This is the fixed body of a small planetary reducer. It carries the internal gear in which three planets roll, and bolts to the machine. Heights run from its joint with the rear cover towards the output.

- Machine: pilot 64 h7, 7 long, from a flange face at 18.5; eight M4 screws on 79.
- Gear: 108 teeth, normal module 0.5, 20°, helix 13° right hand. Planets have 48 teeth, shift -0.55, orbit radius 15.39, faces 10 wide centred at 12.2.
- Front bearing: outside 58, from 19.5 to 26.5, thrusting towards the cover. A 58 mm shaft seal sits at 28 to 34.
- Rear: a 57 mm seat ring enters 6.7 deep, without play.
- Cover: twelve M3 screws on 63, one at 0°; a 3 mm dowel at 15°.
- Load: 27 N m at the output, 81 in a stop; 1,500 N radial at height 38.
- Splashed surroundings; 1,200 a year.

Bearing seats, pilot and gear must share one axis, so I cut the gear straight into the housing wall. A tempered 42CrMo4 hollow bar is turned, and the teeth are shaped one gap at a time along their helix. That cutter needs free ends: the bore is 56.3 mm in front of the teeth and 57 mm behind, both outside the 56.1 mm roots. Beyond the ends of the cover's screw holes, at least 5.6 mm of wall remains behind the roots.

Ring flanks see an estimated 310 MPa at rated torque, which steel of 30 HRC bears without case-hardening. The tooth tips are cut back 0.1 mm to miss the planets' root fillets.

The flange is 86 mm across and 4 mm thick, with 4.5 mm holes; behind it the body leaves room for M4 heads. The bearing and seal share one 58 mm bore, ground up to an undercut shoulder. The outside is nickel plated; fits and teeth stay bare.

CAD program (FreeCAD, mm):

```python
"""Housing."""

import math
import FreeCAD as App
import Part
from FreeCAD import Vector

EDGE = 0.3  # broken edges
LEAD_IN = 0.5  # at pilots, seats and shaft ends
PRESS = 0.02  # interference of the dowels and the sun's shank
PILOT_PRESS = 0.01  # of the rear seat in the housing and in the cover
SEAT_PRESS = 0.005  # at both rings of the three ball bearings: journals k5, bores K5 to K6
UNDERCUT_W, UNDERCUT_DEPTH = 1.1, 0.2  # for the grinding wheel at a shoulder
PITCH = {3: 0.5, 4: 0.7, 5: 0.8}  # ISO 261 coarse threads
TAP_RUN_OUT = 3  # pitches of drilled hole under a thread
DRILL_POINT = 140
MODULE = 0.5  # normal, DIN 780
PRESSURE_ANGLE = 20
HELIX = 13  # sun left hand, planets and ring right hand
SUN_TEETH = 12
PLANET_TEETH = 48
RING_TEETH = SUN_TEETH + 2 * PLANET_TEETH
SHIFT = 0.55  # plus on the sun, for a thick root; minus on planets and ring
RING_STUB = 0.2 * MODULE  # off the ring's tips, so that they miss the planets' root fillets
TIP_CLEARANCE = 0.25 * MODULE
OVERSIZE = 0.5  # by which a gear's blank stands over the tips, and its toothing over the faces
GEAR_W = 11  # sun and ring
PLANET_W = 13
FACE_MODULE = MODULE / math.cos(math.radians(HELIX))
RING_TIP_D = FACE_MODULE * RING_TEETH - 2 * MODULE * (1 + SHIFT) + 2 * RING_STUB
RING_LEAD = math.pi * FACE_MODULE * RING_TEETH / math.tan(math.radians(HELIX))
FRONT_OD = 58
ADAPTER_H = 20
DOWEL_D = 3
DOWEL_HOLE_DEPTH = 5.5
COVER_H = 24.5
BODY_D = 68
COVER_PCD, COVER_SCREW, COVER_SCREWS = 63, 3, 12
COVER_DOWEL_ANGLE = 15
HOUSING_H = 35
NOSE_D = 63
PILOT_D, PILOT_L, PILOT_R = 64, 7, 0.3  # h7, blended into the flange
FLANGE_D, FLANGE_T, FLANGE_AT = 86, 4, 14.5
FLANGE_TOP = FLANGE_AT + FLANGE_T
MOUNT_PCD, MOUNT_HOLE_D, MOUNT_HOLES = 79, 4.5, 8
BAND_AT, BAND_W, BAND_DEPTH = 6.5, 3, 0.3  # the relief behind the flange
FRONT_SEAT_AT, FRONT_SHOULDER_D = 19.5, 56.3
COVER_THREAD_DEPTH = 7
SPIGOT_D = 57
WINDOW_BELOW = 0.2  # from the front bearing down to the openings in the carrier that hold the planets
PLANET_FLOAT = 0.2  # end play of a planet and its two thrust washers in such an opening
WASHER_T = 0.5
WINDOW_H = PLANET_W + 2 * WASHER_T + PLANET_FLOAT
COVER_Z = ADAPTER_H
HOUSING_Z = COVER_Z + COVER_H
FRONT_BEARING_Z = HOUSING_Z + FRONT_SEAT_AT
MESH_Z = FRONT_BEARING_Z - WINDOW_BELOW - WINDOW_H / 2
RING_AT = MESH_Z - GEAR_W / 2 - HOUSING_Z  # the ring gear is cut in the wall


def polar(radius, angle):
    return Vector(radius * math.cos(math.radians(angle)), radius * math.sin(math.radians(angle)), 0)


def circle_places(pcd, count, start=0):
    return [polar(pcd / 2, start + 360 * k / count) for k in range(count)]


def chamfered(corners):
    """An outline of (diameter, z) or (diameter, z, chamfer) corners, as points on the XZ plane."""
    plain, points = [Vector(c[0] / 2, 0, c[1]) for c in corners], []
    for k, (corner, here) in enumerate(zip(corners, plain)):
        neighbours = (plain[k - 1], plain[(k + 1) % len(plain)])
        points += [here + (other - here).normalize() * corner[2] for other in neighbours] if len(corner) > 2 else [here]
    return points


def revolved(*corners):
    """A round piece, revolved from its half section."""
    points = chamfered(corners)
    section = Part.Face(Part.makePolygon(points + points[:1]))
    return section.revolve(Vector(0, 0, 0), Vector(0, 0, 1), 360)


def undercut(d, shoulder, way, bore=False):
    """The corners of a grinding undercut, from a seat that lies on the side way of its shoulder."""
    floor = d + 2 * UNDERCUT_DEPTH * (1 if bore else -1)
    return [(d, shoulder + way * UNDERCUT_W), (floor, shoulder + way * UNDERCUT_W), (floor, shoulder)]


def tap_drill(thread):
    return thread - PITCH[thread]


def tap_drill_depth(thread, depth):
    return depth + TAP_RUN_OUT * PITCH[thread]


def point_length(d):
    return d / 2 / math.tan(math.radians(DRILL_POINT / 2))


def blind_hole(d, depth, mouth=EDGE):
    """A drilled hole from z = 0 down, with its chamfer and the drill's point."""
    return revolved((0, 0), (d + 2 * mouth, 0), (d, -mouth), (d, -depth), (0, -depth - point_length(d)))


def tapped_hole(thread, depth):
    """A blind thread from z = 0 down, at its major diameter, over the rest of the drilled hole."""
    core, floor = tap_drill(thread), -tap_drill_depth(thread, depth)
    return revolved((0, 0), (thread, 0), (thread, -depth), (core, -depth), (core, floor), (0, floor - point_length(core)))


def from_below(z, places):
    """Places on a face that looks down."""
    return [App.Placement(p + Vector(0, 0, z), App.Rotation(Vector(1, 0, 0), 180)) for p in places]


def half_tooth(teeth, shift, r, thinning=0.0):
    """The angle from the middle of a tooth to its involute flank at the radius r."""
    pitch_r = FACE_MODULE * teeth / 2
    face_angle = math.atan(math.tan(math.radians(PRESSURE_ANGLE)) / math.cos(math.radians(HELIX)))
    thickness = FACE_MODULE * (math.pi / 2 + 2 * shift * math.tan(math.radians(PRESSURE_ANGLE))) - thinning
    roll = math.acos(min(pitch_r * math.cos(face_angle) / r, 1))
    return math.degrees(thickness / (2 * pitch_r) + math.tan(face_angle) - face_angle - math.tan(roll) + roll)


def spline(points):
    curve = Part.BSplineCurve()
    curve.interpolate(points)
    return curve.toShape()


def tooth_section(teeth, shift, thinning=0.0, inner=False):
    """Involute teeth with round roots, one of them on +x. For an inner gear it is the room inside the teeth."""
    pitch_r = FACE_MODULE * teeth / 2
    low, high = pitch_r + MODULE * (shift - 1) + (RING_STUB if inner else 0), pitch_r + MODULE * (shift + 1)
    crest, root = (high + TIP_CLEARANCE, low) if inner else (high, low - TIP_CLEARANCE)
    flank = [(r, half_tooth(teeth, shift, r, thinning)) for r in (low + (high - low) * k / 6 for k in range(7))]
    step, edges = 360 / teeth, []
    for middle in (k * step for k in range(teeth)):
        rising = [polar(r, middle - half) for r, half in flank]
        falling = [polar(r, middle + half) for r, half in reversed(flank)]
        edges += [spline(rising), Part.Arc(rising[-1], polar(crest, middle), falling[0]).toShape(),
                  spline(falling), Part.Arc(falling[-1], polar(root, middle + step / 2), polar(low, middle + step - flank[0][1])).toShape()]
    return Part.Wire(edges)


def helical(section, middle, width, lead, turn=0.0):
    """The section twisted along its helix; at the height middle it stands turned by turn."""
    twist = 360 * width / lead
    base = Vector(0, 0, middle - width / 2)
    start = App.Placement(base, App.Rotation(Vector(0, 0, 1), turn - twist / 2))
    helix = Part.makeHelix(lead, width, RING_TIP_D / 2)
    helix.translate(base)
    return Part.Wire(helix).makePipeShell([section.transformed(start.toMatrix())], True, True)


MOUNT_PLACES = circle_places(MOUNT_PCD, MOUNT_HOLES)
COVER_PLACES = circle_places(COVER_PCD, COVER_SCREWS)
COVER_DOWEL_PLACE = polar(COVER_PCD / 2, COVER_DOWEL_ANGLE)

rear_d, front_d, band_d = SPIGOT_D - PILOT_PRESS, FRONT_OD - SEAT_PRESS, BODY_D - 2 * BAND_DEPTH
blank_d = RING_TIP_D - 2 * OVERSIZE
housing = revolved(
    (rear_d, 0, LEAD_IN), (BODY_D, 0),
    (BODY_D, BAND_AT), (band_d, BAND_AT), (band_d, BAND_AT + BAND_W), (BODY_D, BAND_AT + BAND_W),
    (BODY_D, FLANGE_AT), (FLANGE_D, FLANGE_AT, EDGE), (FLANGE_D, FLANGE_TOP, EDGE),
    (PILOT_D, FLANGE_TOP), (PILOT_D, FLANGE_TOP + PILOT_L), (NOSE_D, FLANGE_TOP + PILOT_L + LEAD_IN), (NOSE_D, HOUSING_H, LEAD_IN),
    (front_d, HOUSING_H, EDGE), *undercut(front_d, FRONT_SEAT_AT, 1, bore=True), (FRONT_SHOULDER_D, FRONT_SEAT_AT), (FRONT_SHOULDER_D, RING_AT + GEAR_W),
    (blank_d, RING_AT + GEAR_W, OVERSIZE + EDGE), (blank_d, RING_AT), *reversed(undercut(rear_d, RING_AT, -1, bore=True)))
pilot_root = [e for e in housing.Edges if isinstance(e.Curve, Part.Circle)
              and abs(e.Curve.Center.z - FLANGE_TOP) < 1e-4 and abs(e.Curve.Radius - PILOT_D / 2) < 1e-4]
housing = housing.makeFillet(PILOT_R, pilot_root)

holes = [Part.makeCylinder(MOUNT_HOLE_D / 2, FLANGE_T, p + Vector(0, 0, FLANGE_AT)) for p in MOUNT_PLACES]
cover_thread = tapped_hole(COVER_SCREW, COVER_THREAD_DEPTH)
holes += [cover_thread.transformed(place.toMatrix()) for place in from_below(0, COVER_PLACES)]
dowel_hole = blind_hole(DOWEL_D - PRESS, DOWEL_HOLE_DEPTH)
holes += [dowel_hole.transformed(place.toMatrix()) for place in from_below(0, [COVER_DOWEL_PLACE])]
housing = housing.cut(holes)
housing = housing.cut(helical(tooth_section(RING_TEETH, -SHIFT, inner=True), RING_AT + GEAR_W / 2, GEAR_W + OVERSIZE, RING_LEAD, 180 / RING_TEETH))

result = housing
Part.show(result)
```
